Two right-angle drives take power to the tail rotor of a model helicopter. Each needs this driving gear. Distances are from the point where the two shaft axes cross.

1. Mate: straight bevel gear, 23 teeth, module 1, 20° pressure angle, face 3.5 mm. The speed must drop by 23 to 16.
2. Shaft: 7.00 mm across, in steel at one place and aluminium at the other. A shoulder or shim stands at 12.5 mm, behind the gear.
3. Room: a bore of 18.2 mm round the gear.
4. Torque: about 0.1 N m, at up to 13,000 rpm.
5. One drive is greased and closed. The other lies open to dust and runs dry against plastic.

We need 2,000 a year.

Ratio and mate fix 16 teeth of module 1. The tooth force is small: 0.1 N m at a mean radius of 7 mm is 14 N. Speed and dust matter more, so the gear is hardened 42CrMo4.

Cutting straight bevel teeth singly is slow. At 2,000 a year metal injection moulding forms them in the tool, and only the bore is ground after hardening.

The tips reach 17.6 mm, inside the 18.2 mm room. The flat back at 12.5 mm sets the gear's distance from the crossing point.

There is no hub and no screw. The bore is 6.97 mm, a press fit 3.3 mm long. Even at 50 MPa of grip and a friction of 0.1 it holds 0.1 x 50 x π x 7 x 3.3 x 3.5 = 1.3 N m, over ten times the load. About 1.7 mm of metal remains between the bore and the tooth roots at the small end.

CAD program (build123d, mm):

```python
"""Small bevel."""

from math import acos, atan2, cos, degrees, hypot, radians, sin, tan
from build123d import *

BEARINGS = {"606": (6, 17, 6), "685": (5, 11, 5), "687": (7, 14, 5), "693": (3, 8, 4), "697": (7, 17, 5), "6804": (20, 32, 7), "F633": (3, 13, 5), "F682": (2, 5, 2.3), "F683": (3, 7, 3), "F684": (4, 9, 4)}
PRESS = 0.03  # a pressed shaft or needle bearing is so much larger than its hole
MODULE = 1
PRESSURE = 20
BACKLASH = 0.1
BEVEL_SMALL, BEVEL_LARGE, BEVEL_FACE = 16, 23, 3.5
SMALL_BACK = 12.5


def ahead(point, length, angle):
    return point[0] + length * cos(radians(angle)), point[1] + length * sin(radians(angle))


def outline(*corners):
    """A face through corners (x, y), or (x, y, radius) where one is rounded, or (x, y, 0, size) where one is chamfered."""
    points, runs = [Vector(c[0], c[1]) for c in corners], []
    for k, (corner, p) in enumerate(zip(corners, points)):
        if len(corner) == 2:
            runs.append([p])
            continue
        a, b = (points[k - 1] - p).normalized(), (points[(k + 1) % len(points)] - p).normalized()
        half, r = acos(a.dot(b)) / 2, corner[2]
        runs.append([p + a * (r / tan(half)), p + (a + b).normalized() * (r / sin(half) - r), p + b * (r / tan(half))] if r else [p + a * corner[3], p + b * corner[3]])
    edges = []
    for run, following in zip(runs, runs[1:] + runs[:1]):
        edges += [Edge.make_three_point_arc(*run)] if len(run) == 3 else [Edge.make_line(*run)] if len(run) == 2 else []
        edges += [Edge.make_line(run[-1], following[0])] if (run[-1] - following[0]).length > 1e-6 else []
    return upward(Face(Wire(edges)))


def upward(face):
    return face if face.normal_at().Z > 0 else -face


def turned(*profile, plane=Plane.XY, mode=Mode.ADD):
    """Revolves a profile of (diameter, level) about the plane's normal, with corners as for outline()."""
    revolve(plane * (Plane.XZ * outline(*[(p[0] / 2, *p[1:]) for p in profile])), Axis(plane.origin, plane.z_dir), mode=mode)


def tooth_angle(teeth, shift, r, backlash=BACKLASH):
    """Half the angle that an involute tooth takes at radius r, in degrees."""
    pressure, base = radians(PRESSURE), MODULE * teeth / 2 * cos(radians(PRESSURE))
    there = acos(min(base / r, 1))
    return 90 / teeth + degrees((2 * shift * tan(pressure) - backlash / MODULE) / teeth + tan(pressure) - pressure - tan(there) + there)


def bevel_cone(teeth, mate):
    """Diameter and level, from the apex, of a bevel gear's heel and toe at tip and root."""
    cone, toe = atan2(teeth, mate), 1 - BEVEL_FACE / (MODULE * hypot(teeth, mate) / 2)
    tip, root = ((MODULE * (teeth + 2 * h * cos(cone)), MODULE * (mate / 2 - h * sin(cone))) for h in (1, -1.25))
    return root, tip, tuple(v * toe for v in tip), tuple(v * toe for v in root)


def bevel_gaps(teeth, mate):
    """The gaps of a straight bevel gear with its apex at the origin, the first over the x axis."""
    cone, reach = atan2(teeth, mate), MODULE * hypot(teeth, mate) / 2
    virtual = teeth / cos(cone)
    pitch_r, along = MODULE * virtual / 2, Vector(sin(cone), 0, cos(cone))
    flank = [ahead((-pitch_r, 0), r, 180 / virtual - tooth_angle(virtual, 0, r)) for r in (pitch_r - 0.5 * MODULE, pitch_r + 0.3 * MODULE, pitch_r + 1.2 * MODULE)]
    flank.insert(0, (-1.25 * MODULE, flank[0][1] - 0.16 * MODULE))
    other = [(u, -v) for u, v in flank[::-1]]
    sections = []
    for share in (0.6, 1.1):
        plane = Plane(origin=along * reach * share, x_dir=(cos(cone), 0, -sin(cone)), z_dir=along)
        a, b = ([plane.from_local_coords((u * share, v * share)) for u, v in points] for points in (flank, other))
        sections.append(Wire([Edge.make_line(*a[:2]), Edge.make_three_point_arc(*a[1:]), Edge.make_line(a[-1], b[0]), Edge.make_three_point_arc(*b[:3]), Edge.make_line(*b[2:]), Edge.make_line(b[-1], a[0])]))
    gap = Solid.make_loft(sections, ruled=True)
    return [gap.rotate(Axis.Z, k * 360 / teeth) for k in range(teeth)]


SMALL_BORE = BEARINGS["697"][0] - PRESS

root, *rest = bevel_cone(BEVEL_SMALL, BEVEL_LARGE)
with BuildPart() as part:
    turned((SMALL_BORE, SMALL_BACK), (root[0] - 1, SMALL_BACK), root, *rest, (SMALL_BORE, rest[-1][1]))
    add(bevel_gaps(BEVEL_SMALL, BEVEL_LARGE), mode=Mode.SUBTRACT)

result = part.part
```
